Two shock absorbers of a robot's track suspension share one anchor, and a pair of these parts holds them, one on each side of the shocks' eyes. Take the centre of the 25 mm anchor post as datum. The shock pins, 10 mm across, lie 72.2 mm to either side and 15.3 mm below it. At full bump the front shock pushes with 4.1 kN and the rear one with 0.9 kN, shared by the pair. Each shock's spring seat, up to 62 mm across, begins 18 mm from its pin's centre and swings with the shock. Mud and water reach everything. We need 400 a year.

Both shocks push on one flat piece, so it is laser-cut from 6 mm S355 plate and welded to the post. No bend is needed. The outline is symmetrical about the post, so the same piece serves on either face and on either side of the robot.

Each pin hole is cut 10.3 mm, with an ear of 13 mm radius round it. The ear is centred on the pin, so it stays 5 mm clear of the spring seat however the shock swings. One lug takes half of the front shock's 4.1 kN, which presses on 10 × 6 mm of plate with 35 MPa.

The middle is a 19 mm radius round a 25.3 mm hole for the post. Straight tapered webs join it to the ears. Black paint keeps the mud off the steel after welding.

CAD program (FreeCAD, mm):

```python
"""Twin lug."""

import math
import FreeCAD as App
import Part
from FreeCAD import Vector

SLIP = 0.3  # play of a laser-cut hole on the spigot that it takes
UNIT_Y, SWING_HALF, SWING_Z = 486, 62, 185  # the two swing arms mirror about UNIT_Y
SWING_EAR = (118, 7)
SHOCK_OPEN = 135
SHOCK_SAG = 5
SHOCK_L = SHOCK_OPEN - SHOCK_SAG
EAR_R = 13
SWING_SHOCK_ANGLE = 34
PLATE_T = 6
TWIN_POST = (UNIT_Y, 280)


def polar(r, angle, about=(0, 0)):
    return about[0] + r * math.cos(math.radians(angle)), about[1] + r * math.sin(math.radians(angle))


def wrap(circles):
    """A taut line counter-clockwise round circles (centre, radius): (centre, radius, angle on, angle off) for each."""
    leave = [math.degrees(math.atan2(b[1] - a[1], b[0] - a[0]) - math.acos((ra - rb) / math.dist(a, b))) for (a, ra), (b, rb) in zip(circles, circles[1:] + circles[:1])]
    return [(c, r, on, on + (off - on) % 360) for (c, r), on, off in zip(circles, leave[-1:] + leave[:-1], leave)]


def web_face(circles):
    arcs = [[Vector(*polar(r, a, c), -PLATE_T / 2) for a in (on, (on + off) / 2, off)] for c, r, on, off in wrap(circles)]
    edges = []
    for a, b in zip(arcs, arcs[1:] + arcs[:1]):
        edges += [Part.Arc(*a).toShape(), Part.LineSegment(a[2], b[0]).toShape()]
    return Part.Face(Part.Wire(edges))


SWING_ANCHOR = polar(SHOCK_L, 180 - SWING_SHOCK_ANGLE, (SWING_HALF + SWING_EAR[0], SWING_Z + SWING_EAR[1]))  # from UNIT_Y


def link_plate(eyes, *webs):
    """A plate of webs between eyes (centre, outer radius, hole); each web lists its eyes counter-clockwise."""
    bars = [web_face([eyes[k][:2] for k in web]).extrude(Vector(0, 0, PLATE_T)) for web in webs]
    plate = bars[0].multiFuse(bars[1:]).removeSplitter()
    for centre, _, hole in eyes:
        plate = plate.cut(Part.makeCylinder((hole + SLIP) / 2, PLATE_T + 2, Vector(*centre, -PLATE_T / 2 - 1)))
    return plate


eyes = [((s * SWING_ANCHOR[0], SWING_ANCHOR[1] - TWIN_POST[1]), EAR_R, 10) for s in (-1, 1)]

result = link_plate([((0, 0), 19, 25), *eyes], (0, 1), (0, 2))
Part.show(result)
```
